A floating paddle on top of a pool robot swings on a cross shaft. One end runs in a fixed cheek on the dome. I need the removable support for the other end, fitted after the paddle has slid in sideways.

Heights are from the dome's two screw bosses, distances outward from the fixed cheek's outer face. The shaft's axis is 17 mm up. Its journal is 12 mm in diameter, from 20.7 to 28.4 mm out, with a 15 mm shoulder inboard. The bosses stand 21.7 mm out, at ±12.5 mm along the travel, cored for 3.5 mm screws. The cheek is 5.4 mm thick where it has a window 6.6 mm wide, from 0.1 mm below datum to 3.1 mm above. Two stops project 3.9 mm from it, starting 11.4 mm either side of the shaft.

In water the paddle loads it with less than 1 N, but hands will knock it. White, in the sun, 50,000 a year.

An L-shaped bracket reaches the shaft from the two bosses, with a 3 mm upright cheek and a 3 mm foot. ASA keeps its colour in the sun, and at this volume it is injection moulded.

A round boss 16.6 mm across lengthens the bearing to 7.5 mm. Its bore tapers from 12.45 to 12.3 mm for the mould, so the journal has almost 0.3 mm of play at the tightest place and turns freely when wet.

Two screws alone sit in one line, and a knock would rock the cheek about them. The foot therefore runs on to the fixed cheek and ends in a tongue about 6 mm wide, which enters the window and stops the rocking. Before the stops the foot narrows to 10.8 mm each side of the middle, and so clears them by 0.6 mm. The screw holes are 3.9 mm, with 7.4 mm seats sunk into the foot, because the pan head of a 3.5 mm screw can itself measure 7 mm, and the screw has 0.4 mm of play in its hole. A radius of 3.5 mm inside and 4 mm outside joins foot and cheek, where a knock bends it most. The seats cut into this bend and leave 2.2 mm of wall. An outer radius of 6.5 mm would keep the bend as thin as the cheek, but leave only 1.2 mm at the seats, and it would begin under the screws, so the foot would rest on just the inner half of each boss. With 4 mm it rests on all but the outer 1.2 mm. Between the seats the bend is 4.1 mm thick, which may leave a faint sink mark on the outside.

The part in CadQuery (millimetres):

```python
"""Paddle bracket.

The tops of the dome's bosses lie at z = 154, and the fixed cheek's outer face at y = -54.6. Outward is -Y, and the shaft's axis crosses x = 0."""

from math import radians, tan
import cadquery as cq

DRAFT = 1
FINE_DRAFT = 0.6
SIDES = (1, -1)
CLEAR = {2.5: 2.8, 2.9: 3.2, 3.5: 3.9, 4.2: 4.6}
PIVOT_Z = 171
INNER_CHEEK_Y, OUTER_CHEEK_Y, CHEEK_HALF, FOOT_Z, HEEL_R = (-54.6, -52), (-83, -80), 15.5, (154, 157), (4, 3.5)  # the last outside and inside the bend
BRACKET_SCREWS, BRACKET_SEAT_D, BRACKET_SEAT_Z = [(s * 12.5, -76.3) for s in SIDES], 7.38, 156.5  # at 7.4 the seats would touch the cheek's face
JOURNAL_D = (12, 16.3)
STOP_X = 14


def lean(height, draft=DRAFT):
    return abs(height) * tan(radians(draft))


def peg(d, y0, y1, draft=DRAFT):
    """A round boss or cored hole on the pivot: d across at y0, narrowing toward y1."""
    return cq.Solid.makeCone(
        d / 2, d / 2 - lean(y1 - y0, draft), abs(y1 - y0),
        pnt=cq.Vector(0, y0, PIVOT_Z), dir=cq.Vector(0, y1 - y0, 0),
    )


def holes(spots, d, z0, z1):
    return cq.Workplane("XY", origin=(0, 0, z0)).pushPoints(spots).circle(d / 2).extrude(z1 - z0)


def make_paddle_bracket():
    (outer, inner), (low, high) = OUTER_CHEEK_Y, FOOT_Z
    root, tip = INNER_CHEEK_Y[0] - 0.4, INNER_CHEEK_Y[1] + 1.5
    teeth = [(CHEEK_HALF + 0.2, outer - 1), (CHEEK_HALF - 0.3, root - 4), (STOP_X - 3.2, root - 4), (STOP_X - 3.3, root), (3.1, root), (2.9, tip - 0.8), (2.2, tip)]

    bracket = (
        cq.Workplane("YZ")
        .polyline([(outer, low - 0.08), (tip, low + 0.25), (tip, high - 0.25), (inner, high + 0.08), (inner, PIVOT_Z + 15), (outer, PIVOT_Z + 15)])
        .close()
        .extrude(20, both=True)
        .edges(cq.selectors.NearestToPointSelector((0, outer, low - 0.08)))
        .fillet(HEEL_R[0])
        .edges(cq.selectors.NearestToPointSelector((0, inner, high + 0.08)))
        .fillet(HEEL_R[1])
    )

    plan = (
        cq.Workplane("XY", origin=(0, 0, low - 1))
        .polyline(teeth + [(-u, v) for u, v in teeth[::-1]])
        .close()
        .extrude(PIVOT_Z + 15 - (low - 1))
    )
    front = (
        cq.Workplane("XZ", origin=(0, outer + 39, PIVOT_Z - 3))
        .ellipse(CHEEK_HALF + 0.6, 14)
        .extrude(40)
        .union(
            cq.Workplane("XY", origin=(0, outer - 1, low - 1))
            .box(40, 40, PIVOT_Z - 3 - (low - 1), centered=(True, False, False))
        )
    )

    return (
        bracket.intersect(plan)
        .intersect(front)
        .union(cq.Workplane(obj=peg(JOURNAL_D[0] + 4.6, inner - 1, inner + 4.5)))
        .cut(cq.Workplane(obj=peg(JOURNAL_D[0] + 0.45, inner + 4.5, outer, FINE_DRAFT)))
        .cut(holes(BRACKET_SCREWS, CLEAR[3.5], low - 1, high))
        .cut(holes(BRACKET_SCREWS, BRACKET_SEAT_D, BRACKET_SEAT_Z, high + 5))
    )


result = make_paddle_bracket()
```
